This tray holds a car fuse block's live metal on a steel panel. Datum: panel face, centre; x towards the branch cables, z up.

1. Block undersides at z 6: feed block x -40.75 to -9, y ±13.25; two branch blocks x 9 to 40.75, 11.5 wide, at y ±7.5.
2. Block screws (2.9 mm, from below) at x ±23, y ±6. Their live heads, 2.4 high, stay 1.5 off the panel, under pressed-in plugs.
3. Cable axes at z 13.5: -x end, y 0; both sides, x -32; +x end, y ±7.5. Jackets 11.5; feed collars 14 across.
4. Cover seats at z 13.5; its screws (2.5 mm) enter 7.8 deep at x -16.5 and 31, y ±18.
5. Panel screws ST4.2, heads 8, at x 0, y ±21.
6. Clamping twists the feed block with 6 N·m.
7. V-0; blocks reach 110 °C.
8. 100,000 yearly; tool opens straight.

Flame-retardant polycarbonate stands the 110 °C blocks, and injection moulding suits the volume. The rim lies at z 13.5, in the plane of the cable axes, so the five saddles are half-rounds open upward and the tool pulls straight. Their radii of 6.25 and 6 mm pass the 11.5 mm jackets.

Ribs and two hollow pedestals carry the blocks. The pedestal tops are 1.5 mm thick, which puts the screw heads 6 - 1.5 - 2.4 = 2.1 mm above the panel. Cheeks stand 0.2 mm from the blocks and 25 mm apart along x, so 6 N·m puts 240 N on each of the two that it meets. A 1.6 mm barrier separates the branch blocks.

The panel screw heads reach in to y 17, so the walls are waisted to y 16.25 there. Two ears, 2.5 mm thick, take these screws. Walls are 2.2 mm at the floor, with 1 degree of draft, and the cover screw bosses are cored from below.

The part in CadQuery (millimetres):

```python
"""Base."""

import cadquery as cq

DRAFT = 1
SIDES = (-1, 1)
BASE_L, BASE_W, BASE_H, BASE_R = 92.5, 37.5, 13.5, 3.5
BASE_WALL, FLOOR, FLOOR_R = 2.2, 2, 0.6
BOSS_XS, BOSS_Y, BOSS_R, BOSS_INNER_R = (-16.5, 31), 18, 4, 3
BOSSES = [(x, side * BOSS_Y) for side in SIDES for x in BOSS_XS]
BOSS_PILOT_D, BOSS_PILOT_DEPTH, BOSS_CORE_D, BOSS_CORE_DEPTH = 2.2, 8.5, 3.2, 3.5
WAIST_Y, WAIST_R = 28.25, 12
WAISTS = [(0, side * WAIST_Y) for side in SIDES]
EAR_Y, EAR_D, EAR_H, MOUNT_PITCH, MOUNT_D = 18.5, 14, 2.5, 42, 4.5  # for ST4.2 pan heads, driven with the cover off
RIB_XS, RIB_T, RIB_H, BARRIER_T = (-38, -11, 11, 38), 1.4, 7, 1.6
CHEEK_XS, CHEEK_L = (-37, -12, 12, 37), 4
PEDESTAL_W, PEDESTAL_T, PEDESTAL_RECESS_W, PEDESTAL_RECESS_R = 10, 1.5, 6.6, 3
PLAY = 0.2
IN_MOUTH_R, OUT_MOUTH_R = 6.25, 6  # the outputs pass a 4 AWG jacket of 11.5
BLOCK_Z = 6
IN_X = -32
IN_W = 26.5
IN_COLLAR_D = 14
OUT_Y = 7.5
OUT_W = 11.5
FIXING_X, FIXING_Y = 23, 6  # off the outputs' centres, so that the two can't be swapped
FIXING_HOLE_D = 3.1
PEDESTALS = [(end * FIXING_X, 0) for end in (-1, 1)]
SHELF_GAP = 18
SEAT_Z = 12.4


def entries(z):
    """The five cable entries on the outside of the housing, each with the radius of its mouth."""
    return [(cq.Workplane("YZ", origin=(-BASE_L / 2, 0, z)), IN_MOUTH_R),
            *[(cq.Workplane("XZ", origin=(IN_X, side * BASE_W / 2, z)), IN_MOUTH_R) for side in SIDES],
            *[(cq.Workplane("YZ", origin=(BASE_L / 2, side * OUT_Y, z)), OUT_MOUTH_R) for side in SIDES]]


def drafted(sketch, z0, z1, angle=DRAFT):
    """A prism from z0 to z1 that has the sketch's size at z0 and narrows toward z1."""
    foot = cq.Plane(origin=(0, 0, z0), xDir=(1, 0, 0), normal=(0, 0, z1 - z0))
    return cq.Workplane(foot).placeSketch(sketch).extrude(abs(z1 - z0), taper=angle)


def plate(length, width, radius, points=((0, 0),)):
    return cq.Sketch().push(points).rect(length, width).reset().vertices().fillet(radius)


def disc(diameter, points=((0, 0),)):
    return cq.Sketch().push(points).circle(diameter / 2).reset()


room = (
    drafted(plate(BASE_L - 2 * BASE_WALL, BASE_W - 2 * BASE_WALL, BASE_R - BASE_WALL), FLOOR, BASE_H, -DRAFT)
    .cut(drafted(disc(2 * (WAIST_R + BASE_WALL), WAISTS), FLOOR, BASE_H))
    .cut(drafted(disc(2 * BOSS_INNER_R, BOSSES), FLOOR, BASE_H))
    .faces("<Z").edges().fillet(FLOOR_R)
)

barrier_l = (BASE_L - BASE_WALL - SHELF_GAP) / 2

# ribs carry the blocks, and their cheeks take the set screws' torque
cheek_y = (IN_W + RIB_T + PLAY) / 2
cheeks = [(x, side * cheek_y) for x in CHEEK_XS for side in SIDES]
middle_cheeks = [(x, 0) for x in CHEEK_XS if x > 0]
ribs = (
    drafted(plate(RIB_T, BASE_W - BASE_WALL, 0.3, [(x, 0) for x in RIB_XS]), FLOOR, FLOOR + RIB_H, DRAFT / 2)
    .union(drafted(plate(CHEEK_L, RIB_T + PLAY, 0.3, cheeks), FLOOR, FLOOR + RIB_H, DRAFT / 2))
    .union(drafted(plate(CHEEK_L, 2 * OUT_Y - OUT_W, 0.3, middle_cheeks), FLOOR, FLOOR + RIB_H, DRAFT / 2))
    # room for the side collars
    .cut(cq.Workplane("XZ", origin=(IN_X, 0, BASE_H)).cylinder(BASE_W, IN_COLLAR_D / 2 + 2 * PLAY))
)
for x, y, width in ((-BASE_L / 4, 0, IN_W), (BASE_L / 4, -OUT_Y, OUT_W), (BASE_L / 4, OUT_Y, OUT_W)):
    ribs = ribs.cut(drafted(plate(BASE_L / 2, width + 2 * PLAY, 1, [(x, y)]), BLOCK_Z, BASE_H, -DRAFT))

# the housing, with its waist and its four bosses
base = (
    drafted(plate(BASE_L, BASE_W, BASE_R), 0, BASE_H)
    .cut(drafted(disc(2 * WAIST_R, WAISTS), 0, BASE_H, -DRAFT))
    .union(drafted(disc(2 * BOSS_R, BOSSES), 0, BASE_H))
)

# mounting ears
base = (
    base.union(drafted(disc(EAR_D, [(0, side * EAR_Y) for side in SIDES]), 0, EAR_H))
    .cut(
        cq.Workplane("XY")
        .pushPoints([(0, side * MOUNT_PITCH / 2) for side in SIDES])
        .circle(MOUNT_D / 2)
        .extrude(EAR_H)
    )
    .cut(room)
)

for entry, radius in entries(BASE_H):  # cable saddles
    base = base.cut(entry.cylinder(3 * BASE_WALL, radius))

base = base.union(ribs)
barrier = plate(barrier_l, BARRIER_T, 0.5, [((SHELF_GAP + barrier_l) / 2, 0)])
base = base.union(drafted(barrier, FLOOR, SEAT_Z))  # between the outputs

# hollow pedestals keep the live screw heads off the panel
pedestal = plate(PEDESTAL_W, 2 * FIXING_Y + PEDESTAL_W, 4.5, PEDESTALS)
pedestal_recess = plate(PEDESTAL_RECESS_W, 2 * FIXING_Y + PEDESTAL_RECESS_W, PEDESTAL_RECESS_R, PEDESTALS)
base = (
    base.union(drafted(pedestal, FLOOR, BLOCK_Z))
    .cut(drafted(pedestal_recess, 0, BLOCK_Z - PEDESTAL_T))
    .cut(
        cq.Workplane("XY", origin=(0, 0, BLOCK_Z - PEDESTAL_T))
        .rarray(2 * FIXING_X, 2 * FIXING_Y, 2, 2)
        .circle(FIXING_HOLE_D / 2)
        .extrude(PEDESTAL_T)
    )
)

base = (
    base.cut(drafted(disc(BOSS_PILOT_D, BOSSES), BASE_H, BASE_H - BOSS_PILOT_DEPTH, 0.6))
    .cut(drafted(disc(BOSS_CORE_D, BOSSES), 0, BOSS_CORE_DEPTH))
)

result = base
```
